Customers bolt their equipment to the painted top of our robot base. This part gives them a flat, bare landing with two fixing points; a base has seven, so 700 a year.

Take the part's centre and its flat seat on the cast deck as datum. Two threaded bushes hold it down, 40 mm to either side of the centre. Each has an 8 mm body, M5 inside, and a 90° countersunk head 11 mm across that must finish flush with the landing. The nuts are under the deck.

The total payload is 50 kg. At worst it stands on three landings, about 165 N each. Equipment gets slid about and swapped often, indoors. The nearest other landing starts 113 mm from the centre lengthwise and 110 mm crosswise.

Equipment slides over this part, so it should be flat, hard-wearing and free of paint. I cut it by laser from 3 mm 5052 sheet and leave it bare; a plain outline needs no tooling.

The bush heads set the thickness. A 90° countersink from 11 mm down to the 8.5 mm hole is 1.25 mm deep, which leaves 1.75 mm of straight hole below it. The heads then sit flush and clamp the pad.

With holes 80 mm apart, a length of 96 mm leaves 2.5 mm of metal beyond each countersink. The width is 40 mm and the corners have a 3 mm radius. At 165 N the pad is only pressed against the deck, so strength doesn't decide its size.

Left square from the laser, the top outer edge could score equipment that slides onto it and cut a hand. So I give that edge a 0.3 mm chamfer all round, run on a bench chamfering machine after the laser, which still leaves 2.2 mm of flat beyond each countersink.

CAD program (FreeCAD, mm):

```python
"""Long pad."""

import FreeCAD as App
import Part
from FreeCAD import Vector

CLEAR = {2: 2.4, 3: 3.4, 4: 4.5, 5: 5.5, 6: 6.6, 8: 8.5}
PAD_L = 96
PAD_W = 40
PAD_T = 3
PAD_R = 3
PAD_HOLES = 80
INSERT_M = 8
INSERT_HEAD = 11
EDGE_BREAK = 0.3  # on the top outer edge, which equipment and hands meet
length = PAD_L
holes = (-PAD_HOLES / 2, PAD_HOLES / 2)

plate = Part.makeBox(length, PAD_W, PAD_T, Vector(-length / 2, -PAD_W / 2, 0))
corners = [e for e in plate.Edges if abs(e.CenterOfMass.z - PAD_T / 2) < 0.01]
plate = plate.makeFillet(PAD_R, corners)
top_edges = [e for e in plate.Edges if e.CenterOfMass.z > PAD_T - 0.01]
plate = plate.makeChamfer(EDGE_BREAK, top_edges)

hole_r = CLEAR[INSERT_M] / 2
head_r = INSERT_HEAD / 2
sink_depth = head_r - hole_r  # 90 degree countersink
for x in holes:
    plate = plate.cut(Part.makeCylinder(hole_r, PAD_T, Vector(x, 0, 0)))
    plate = plate.cut(
        Part.makeCone(hole_r, head_r, sink_depth, Vector(x, 0, PAD_T - sink_depth))
    )

result = plate
Part.show(result)
```
